This panel closes the rear of an autosampler, 300 a year, in acid laboratory air; positions are given as distance from the midline / height above the bench, in mm. Two carrying bars, 8 thick and centred at ±116, run out through it between heights 157 and 192, with M4 threads facing it at ±116/152; an upper plate offers M3 threads at −104/158 and 85/158, and a trough, whose rear wall lies on the panel's outer face, is held by M4 screws from outside at −118, 0 and 118/45. It carries an upright 15-pin D-sub at −115/95 that is pushed with 50 N, M8 hose connectors at 78 and 100/82, and a light barrier with M3 screws at 0/168 and 0/187, in an opening that is 250 wide, narrows to 243 above height 164 and runs from height 11 to 196.

The panel is flat but for its top, so it is laser-cut from 2 mm 5052 sheet, which bends well at a radius of one thickness, and then powder coated against the fumes.

It is 246 mm wide. Above height 156.5 the upright part narrows to ±111.5 mm and so clears the bars by 0.5 mm. The top edge is bent outward into a ledge, 15 mm deep overall, whose full-width outer strip lies on both bars. The bend also stiffens the edge that nothing else holds. The light barrier's upper hole ends 1.3 mm below the start of the bend, where a hole cut beforehand needs about 4 mm to stay round. So this one is left out of the laser cut and drilled after bending, before the coating.

Screws for the trough come from outside, and 2 mm of sheet gives M4 too little thread. The three holes there are 5.4 mm, for clinch nuts. At ±118 the outer two would be centred only 5 mm from the panel's side edges, where an M4 clinch nut needs about 7 mm; the edge would bulge and the nut hold poorly. They therefore sit at ±116, 7 mm from the edges. The trough's designer is asked to move its outer two holes in by the same 2 mm, or the screws won't meet the nuts. The D-sub gets an 11.5 × 28 mm cut-out with screw holes 33.3 mm apart above and below, where the sheet is whole and takes the push. The hose connectors get 8.2 mm holes.

CAD program (CadQuery, mm):

```python
"""Rear plate. Closes the housing; its ledge lies on the brackets."""

import cadquery as cq

X_REAR = -201
BRACKET_T = 8
BRACKET_Y = 116
Z_BAR = 157
Z_BAR_TOP = 192
Z_CHASSIS, CHASSIS_T = 155, 6
SHEET_T = 2
X_INSIDE = X_REAR + SHEET_T
Z_LUG_SCREW = 152
REAR_HALF, Z_REAR_FOOT, LEDGE_X = 123, 11, -214
EDGE_SCREW_Y, BOX_SCREW_Y, Z_BOX_SCREW = (-104, 85), (-116, 0, 116), 45  # the outer clinch nuts need 7 mm to the side edges
PLUG_Y, PLUG_Z, PLUG_PITCH = -115, 95, 33.3  # D-sub DA-15
WASTE_Y, WASTE_Z = (78, 100), 82
SENSOR_PITCH = 19
FLAG_T = 1
Z_SWIVEL_PULLEY = 162
SWIVEL_PULLEY_H = 15
SWIVEL_SENSOR_Y = 0
CLEARANCE = {3: 3.4, 4: 4.5, 5: 5.5, 6: 6.6}


def pair(centre, pitch):
    """Two points, one above the other."""
    return [(centre[0], centre[1] + side * pitch / 2) for side in (1, -1)]


Z_SWIVEL_FLAG = Z_SWIVEL_PULLEY + SWIVEL_PULLEY_H
REAR_NOTCH_Y, PLUG_CUTOUT = BRACKET_Y - BRACKET_T / 2 - 0.5, (11.5, 28)
PLUG_SCREWS = pair((PLUG_Y, PLUG_Z), PLUG_PITCH)
SWIVEL_SENSOR_SCREWS = pair((SWIVEL_SENSOR_Y, Z_SWIVEL_FLAG + FLAG_T / 2), SENSOR_PITCH)  # the upper hole is drilled after bending
REAR_HOLES = ([((side * BRACKET_Y, Z_LUG_SCREW), 4.5) for side in (-1, 1)] + [((y, Z_CHASSIS + CHASSIS_T / 2), 3.4) for y in EDGE_SCREW_Y]
              + [((y, Z_BOX_SCREW), 5.4) for y in BOX_SCREW_Y] + [((y, WASTE_Z), 8.2) for y in WASTE_Y]
              + [(centre, CLEARANCE[3]) for centre in SWIVEL_SENSOR_SCREWS + PLUG_SCREWS])

# the bent sheet
r_in, r_out = SHEET_T, 2 * SHEET_T
rear = (
    cq.Workplane("XZ")
    .moveTo(X_INSIDE, Z_REAR_FOOT)
    .lineTo(X_INSIDE, Z_BAR_TOP + SHEET_T - r_out)
    .tangentArcPoint((-r_out, r_out))
    .lineTo(LEDGE_X, Z_BAR_TOP + SHEET_T)
    .lineTo(LEDGE_X, Z_BAR_TOP)
    .lineTo(X_REAR - r_in, Z_BAR_TOP)
    .tangentArcPoint((r_in, -r_in))
    .lineTo(X_REAR, Z_REAR_FOOT)
    .close()
    .extrude(REAR_HALF, both=True)
)

# notches for the brackets
for side in (-1, 1):
    rear = rear.cut(
        cq.Workplane("XY")
        .box(10, 20, 50, centered=(False, True, False))
        .translate((X_REAR - SHEET_T - 1, side * (REAR_NOTCH_Y + 10), Z_BAR - 0.5))
    )

holes = cq.Workplane("YZ", origin=(X_REAR, 0, 0))
for centre, d in REAR_HOLES:
    holes = holes.moveTo(*centre).circle(d / 2)
rear = rear.cut(holes.extrude(SHEET_T))

plug_cutout = (
    cq.Workplane("XY")
    .box(SHEET_T, *PLUG_CUTOUT, centered=(False, True, True))
    .edges("|X")
    .fillet(2)
    .translate((X_REAR, PLUG_Y, PLUG_Z))
)
result = rear.cut(plug_cutout)
```
